Design the rear wall of a box column that carries a take-out robot on a press. The wall stands between two side plates 178 mm apart, from the foot plate's top, 19.5 mm above the sole, to the top plate's underside at 301.5 mm. Six M16 screws hold the foot down: two rows, 48 mm either side of the middle, at 58, 168 and 278 mm in from the wall's outer face. They are tightened from above, but a fitter's hand must get in through this wall to guide them. When the two drives that act along the press pull at their peak together, 1.7 kN pushes the column's top sideways, in the plane of the wall. Yearly need: 300.

The wall has two jobs that pull against each other: let a hand in, and stop the column from racking. A flat 6 mm plate of S235, laser-cut and welded on all four edges, does both.

The opening is 124 mm wide and 200 mm high with 25 mm corners. Its lower edge is 31 mm above the foot plate, low enough to reach down to the screws.

That leaves a 27 mm strip at each side. If this wall took the whole 1.7 kN alone, each strip would bend under 850 N x 100 mm = 85 N m. With a section modulus of 6 x 27² / 6 = 729 mm³ the stress is 117 MPa, half of the steel's yield. The side plates welded along the strips lower it further.

The part in build123d (millimetres):

```python
"""Column web."""

from build123d import *

X = Vector(1, 0, 0)
Y = Vector(0, 1, 0)
CUT = Mode.SUBTRACT


def pair(half, centre=0):
    return (centre - half, centre + half)


FOOT_T = 19.5
SIDE_Y = 95
SIDE_T = 6
TOP_T = 14.5
BEAM_Z = 316
TOP_Z = BEAM_Z - TOP_T
HAND_HOLE = (124, 200)  # reaches the foot's bolts


def plane(axis, at):
    """The sketch plane across an axis: (y, z) across X, (x, z) across Y, (x, y) across Z."""
    return Plane.YZ.offset(at) if axis == X else Plane.XZ.offset(-at) if axis == Y else Plane.XY.offset(at)


def outline(corners, on):
    """A sketch through corners (u, v), or (u, v, radius) where they are rounded."""
    with BuildSketch(on) as sketch:
        Polygon(*[c[:2] for c in corners], align=None)
        for u, v, *radius in corners:
            if radius and radius[0]:
                fillet(sketch.vertices().sort_by_distance((u, v, 0))[0], radius[0])
    return sketch.sketch


def prism(corners, axis, start, end, mode=Mode.ADD):
    extrude(outline(corners, plane(axis, start)), end - start, dir=axis, mode=mode)


def rect(u, v, radius=0):
    return [(u[0], v[0], radius), (u[1], v[0], radius), (u[1], v[1], radius), (u[0], v[1], radius)]


with BuildPart() as part:
    prism(rect(pair(SIDE_Y - SIDE_T), (FOOT_T, TOP_Z)), X, 0, SIDE_T)
    prism(rect(pair(HAND_HOLE[0] / 2), pair(HAND_HOLE[1] / 2, TOP_Z / 2), 25), X, 0, SIDE_T, CUT)

result = part.part
```
